Cover for the battery and electronics box at the front of an electric mover. Crews take it off by hand, forward and up at 45 degrees. Measure y back from the box's front and z from the floor.

- Side walls: outer faces at x ±280, tops at z 141.5, with a 45 degree slope at the front.
- Rear wall: inner face at y 250.5.
- Front wall, behind the lid's skirts: outer face at y 3, top at z 72.
- Control panel: recessed to y 16, 224 wide, 2.5 thick, top at z 118. Its cheeks splay forward at 45 degrees to x ±127 and must stay visible.
- Two toggle latches at x ±188 stand on the box. They are 27 wide, and their bodies reach z 68. Their catches need M3 threads at 12 mm either side, z 87. Each pulls with up to 400 N.
- Parts of their own, welded to the lid afterwards: behind each latch a seat, 40 wide with its underside at z 75.2, which bears through a rubber pad on the front wall and takes the latch's pull; and under the top, just inside each side wall, a rail whose 45 degree slots hook over two pins on that wall and hold the rear down.
- Castors in both front corners, outside x ±239.5 and below z 50, need room to swivel.

Stay within 620 wide and below z 149. Dry indoor use. 200 a year.

One sheet can form the top, the slope and the front. I use 2.5 mm aluminium 5052: light to lift off, and it bends without cracking at a 2.5 mm inside radius.

Two 45 degree bends take the sheet from the skirt, z 41 to 101, up the slope to the top at z 144. It is 590 mm wide and ends at y 250, 0.5 mm before the rear wall.

The panel's opening removes the skirt between x ±129.5, which leaves two separate skirts. On the slope it narrows and passes 0.5 mm behind the panel.

Notches 29 mm wide, up to z 70, let the lid leave past the latches, which stay on the box. Above them 4.2 mm holes take M3 clinch nuts for the catches, since the sheet is thin for threads. The lower corners are cut away to z 50 over the castors.

The part in CadQuery (millimetres):

```python
"""Lid."""

import math
import cadquery as cq

BOX_X = 295
BOX_LONG = 253
BOX_TOP = 144
SHEET, BEND_R = 2.5, 2.5
SKIRT_LOW, SKIRT_TOP = 41, 101
SLOPE = BOX_TOP - SKIRT_TOP  # the lid's 45 degree slope
FRONT_Y = 3
PANEL_Y = 16
MOUTH_X = 129.5
POCKET_X = 239.5
POCKET_Z = 50
LID_END = BOX_LONG - SHEET - 0.5
LATCH_X, LATCH_Z, LATCH_NOTCH = 188, 62, (29, 70)  # z of the lever's pivot
CATCH_SCREWS = [(-12, 25), (12, 25)]
CLINCH = {3: (4.2, 6.3, 1.5), 4: (5.4, 7.9, 2), 5: (6.4, 8.7, 2), 6: (8.7, 11, 4)}  # shank, body, height

# The bent sheet: the line of its outer face, then back along the inner one
bend = SHEET * math.tan(math.radians(45 / 2))
outside = [(0, SKIRT_LOW), (0, SKIRT_TOP), (SLOPE, BOX_TOP), (LID_END, BOX_TOP)]
inside = [
    (SHEET, SKIRT_LOW),
    (SHEET, SKIRT_TOP - bend),
    (SLOPE + bend, BOX_TOP - SHEET),
    (LID_END, BOX_TOP - SHEET),
]
near = cq.selectors.NearestToPointSelector
lid = (
    cq.Workplane("YZ")
    .polyline(outside + inside[::-1])
    .close()
    .extrude(BOX_X, both=True)
    .edges(near((0, *outside[1])) + near((0, *outside[2])))
    .fillet(BEND_R + SHEET)
    .edges(near((0, *inside[1])) + near((0, *inside[2])))
    .fillet(BEND_R)
)

back = PANEL_Y + SHEET + 0.5  # the cut-out passes behind the panel and its cheeks
run = math.sqrt(2)
mouth = [(MOUTH_X, -5), (MOUTH_X, FRONT_Y * run), (MOUTH_X + FRONT_Y - back, back * run)]
slope_cut = (
    cq.Workplane(cq.Plane(origin=(0, 0, SKIRT_TOP), xDir=(1, 0, 0), normal=(0, -1, 1)))
    .polyline(mouth + [(-x, y) for x, y in reversed(mouth)])
    .close()
    .extrude(2 * SHEET, both=True)
)

skirt_cut = cq.Workplane("XZ").rect(2 * MOUTH_X, 2 * SKIRT_TOP).extrude(-2 * SHEET)
latch_notches = (
    cq.Workplane("XZ")
    .pushPoints([(-LATCH_X, 0), (LATCH_X, 0)])
    .rect(LATCH_NOTCH[0], 2 * LATCH_NOTCH[1])
    .extrude(-2 * SHEET)
    .edges("|Y")
    .fillet(2)  # each latch stands through the skirt
)
pockets = (
    cq.Workplane("XZ")
    .pushPoints([(-BOX_X, 0), (BOX_X, 0)])
    .rect(2 * (BOX_X - POCKET_X), 2 * POCKET_Z)
    .extrude(-2 * SHEET)
)
screw_holes = (
    cq.Workplane("XZ")
    .pushPoints([(s * LATCH_X + x, LATCH_Z + z) for s in (-1, 1) for x, z in CATCH_SCREWS])
    .circle(CLINCH[3][0] / 2)
    .extrude(-2 * SHEET)
)

result = lid.cut(slope_cut).cut(skirt_cut).cut(latch_notches).cut(pockets).cut(screw_holes)
```
